Seven wheels lead a 0.18 mm molybdenum wire round a cutting machine at 11.5 m/s, reversing every half minute or so, and the wire itself must drive them, its centre on a 38 mm circle. From the wire's plane, each wheel is carried on one side only, by two 625 bearings (5 x 16 x 5 mm, inner rings 8.5 mm outside) that start at 9 and 23 mm with a loose spacer between, in a housing whose 16 mm bore opens at 4 mm; a 5 mm thick M4 nut behind them clamps the inner rings, and a cap closes the bore at 35 mm. The wire pulls with up to 15 N on each side of a half turn, 30 N in all, and brings coolant with hard debris; 2,100 wheels a year.

The wheel needs a groove that lasts, and must run true at 11,500 / (π x 38) = 96 turns a second. I turn wheel and spindle in one piece from 440C, so no joint can run out. The rim is hardened to 58 HRC against wire and debris, then the journal is ground. Hardening moves the groove a little, so its flanks are ground last, with the wheel held by the finished journal in a collet.

- The groove is a 60 degree vee with its root at 18.82 mm radius. A 0.18 mm wire rests on both flanks with its centre 0.18 mm above the root, at 19 mm. The rim stands 1.5 mm higher and keeps the wire in.
- Behind the 6 mm wide rim, a 15.4 mm collar runs in the housing's mouth with 0.3 mm all round, and slings coolant off before it reaches the bearings.
- An 8 mm shoulder touches only the inner ring.
- The 5 mm spindle bends most in the front bearing: 30 N x 11.5 mm / 12.3 mm3 = 28 MPa.
- The M4 end stops at 34 mm, 1 mm short of the cap.

The model, in build123d:

```python
"""Guide wheel."""

import math
from build123d import *

WIRE_D = 0.18
WHEEL_R = 19
WHEEL_BEARING = (5, 16, 5)
WHEEL_BEARING_Z = (9, 23)
ADD = Mode.ADD


def outline(points):
    """A face from corners (u, v) or (u, v, radius)."""
    corners, edges = [], []
    for k, point in enumerate(points):
        here, r = Vector(*point[:2]), point[2] if len(point) > 2 else 0
        back, on = ((Vector(*points[j % len(points)][:2]) - here).normalized() for j in (k - 1, k + 1))
        half = math.radians(back.get_angle(on)) / 2
        reach = r / math.tan(half) if r else 0
        corners.append((here + back * reach, here + on * reach))
        if r:
            edges.append(Edge.make_three_point_arc(corners[-1][0], here + (back + on).normalized() * (r / math.sin(half) - r), corners[-1][1]))
    edges += [Edge.make_line(a[1], b[0]) for a, b in zip(corners, corners[1:] + corners[:1]) if (a[1] - b[0]).length > 1e-6]
    return Face(Wire.combine(edges)[0])


def turned(points, mode=ADD):
    """A profile (r, z) revolved about z."""
    revolve(Plane.XZ * outline(points), Axis.Z, mode=mode)


WHEEL_RIM, WHEEL_THREAD = 20.5, (WHEEL_BEARING_Z[1] + WHEEL_BEARING[2] - 1.5, WHEEL_BEARING_Z[1] + WHEEL_BEARING[2] + 6)

first, root = WHEEL_BEARING_Z[0], WHEEL_R - WIRE_D
mouth = (WHEEL_RIM - root) * math.tan(math.radians(30))
with BuildPart() as wheel:  # 60 degree vee groove, slinger and spindle in one
    turned([(0, -3), (WHEEL_RIM, -3), (WHEEL_RIM, -mouth), (root, 0), (WHEEL_RIM, mouth), (WHEEL_RIM, 3), (7.7, 3, 0.5), (7.7, first - 1), (4, first - 1), (4, first),
            (2.5, first), (2.5, WHEEL_THREAD[0]), (2, WHEEL_THREAD[0]), (2, WHEEL_THREAD[1] - 0.5), (1.5, WHEEL_THREAD[1]), (0, WHEEL_THREAD[1])])

result = wheel.part
```
